This part joins a folding drone arm to the hub, between two plates 40 mm apart whose lobes are 42 mm wide; 300 are needed a year. Measured from the arm's pivot axis and the lower plate's top face, the 4 mm ground pivot lies 7 mm up, the arm's root is 22.6 mm wide over its friction washers, and an M3 lock screw comes down through the top plate 6 mm inboard. The arm swings down by 87 degrees, and in flight 25 N of thrust, 327 mm out, presses the root's plumb back face inward in the pivot's own plane, while a braided lead passes through the hinge and must be held there against dust, damp and constant folding.

Thrust puts 8.2 N m on the hinge. I let the root bear on a 9 mm bridge under the top plate, centred 28.5 mm above the pivot, so bridge and pivot each see about 290 N. Two lugs, 6 mm thick and 13 mm across, share that at 145 / (4 x 6) = 6 MPa on the pin, which sintered PA12 carries easily.

Sintering suits the shape: a fork open at the bottom for the folding arm, a 22.6 x 28 mm cable way behind it, and windows in both side walls, each crossed by a 3 mm bar for a cable tie. The cable way's rear edge is rounded so that it won't chafe the lead, which the tie, 7.5 mm in front of it, keeps from sliding as the arm folds. The pivot holes are reamed in line afterwards.

Pegs of 3 mm at top and bottom locate the bracket in both plates, and thread-forming screws go into 11 mm deep pilots. The lock's screw gets a heat-set insert in the bridge.

The part in CadQuery (millimetres):

```python
"""Arm bracket. Stands between the plates; x = 0 is the arm's pivot and the face that takes its thrust."""

import cadquery as cq

PILOT, PILOT_DEPTH = 2.3, 11  # for 2.9 mm thread-forming screws
HUB_R, HUB_GAP = 136, 40
PIVOT_R, PIVOT_UP = 132, 7
FORK_IN, FORK_OUT, FORK_R, BRACKET_W, BRACKET_L, BRIDGE_T = 11.3, 17.3, 6.5, 38, 20, 9
PIVOT_D = 4
TIE_BAR_X, TIE_BAR_Z, TIE_BAR_H = -12.5, 18, 3  # across the bracket's windows, for the leads' cable ties
BRACKET_SCREW_X, BRACKET_PEG_X, BRACKET_HOLE_Y, PEG_D, PEG_L = -15.5, -8.5, 15.1, 3, 2.5
LOCK_R = 126
SIDES = (1, -1)


def block(xs, ys, zs):
    """A box between two values on each axis."""
    return (
        cq.Workplane("XY")
        .box(abs(xs[1] - xs[0]), abs(ys[1] - ys[0]), abs(zs[1] - zs[0]))
        .translate((sum(xs) / 2, sum(ys) / 2, sum(zs) / 2))
    )


def across(width):
    return (-width / 2, width / 2)


def posts(d, places, low, high):
    """Upright cylinders at several places."""
    return cq.Workplane("XY", origin=(0, 0, low)).pushPoints(places).circle(d / 2).extrude(high - low)


screws = [(BRACKET_SCREW_X, s * BRACKET_HOLE_Y) for s in SIDES]
pegs = [(BRACKET_PEG_X, y) for _, y in screws]

bracket = block((-BRACKET_L, 0), across(BRACKET_W), (0, HUB_GAP)).edges("|Z").fillet(2)
for s in SIDES:  # room for the pivot's head and nut
    bracket = bracket.cut(block((-FORK_R - 0.5, 0), (s * FORK_OUT, s * BRACKET_W), (0, 2 * PIVOT_UP + 2)))

fork = cq.Workplane("XZ", origin=(0, 0, PIVOT_UP)).circle(FORK_R).extrude(FORK_OUT, both=True)
bracket = bracket.union(fork).union(block((0, HUB_R - PIVOT_R), across(2 * FORK_OUT), (0, PIVOT_UP)))

cable_way = block((-BRACKET_L, 0), across(2 * FORK_IN), (3, HUB_GAP - BRIDGE_T)).edges("|X").fillet(3)
bracket = (
    bracket.cut(cable_way)
    .edges(cq.selectors.BoxSelector((-BRACKET_L - 0.1, -FORK_IN - 0.1, 2.9), (-BRACKET_L + 0.1, FORK_IN + 0.1, HUB_GAP - BRIDGE_T + 0.1)))
    .fillet(2)  # spares the lead, which is tied just in front of this edge
    .cut(block((-9, FORK_R + 1), across(2 * FORK_IN), (0, 20)))
)

windows = (
    cq.Workplane("XY")
    .box(8, 2 * BRACKET_W, 14)
    .edges("|Y")
    .fillet(2)
    .translate((TIE_BAR_X, 0, HUB_GAP / 2))
    .cut(cq.Workplane("XY").box(10, 2 * BRACKET_W, TIE_BAR_H).translate((TIE_BAR_X, 0, TIE_BAR_Z)))
)
bracket = (
    bracket.cut(windows)
    .union(posts(PEG_D, pegs, -PEG_L, HUB_GAP + PEG_L))
    .faces("<Z or >Z")
    .edges()
    .chamfer(0.4)
)

pivot = cq.Workplane("XZ", origin=(0, 0, PIVOT_UP)).circle(PIVOT_D / 2).extrude(BRACKET_W, both=True)
result = (
    bracket.cut(pivot)
    .cut(posts(PILOT, screws, 0, PILOT_DEPTH))
    .cut(posts(PILOT, screws, HUB_GAP - PILOT_DEPTH, HUB_GAP))
    .cut(posts(4, [(LOCK_R - PIVOT_R, 0)], HUB_GAP - 6.5, HUB_GAP))  # M3 heat-set insert
)
```
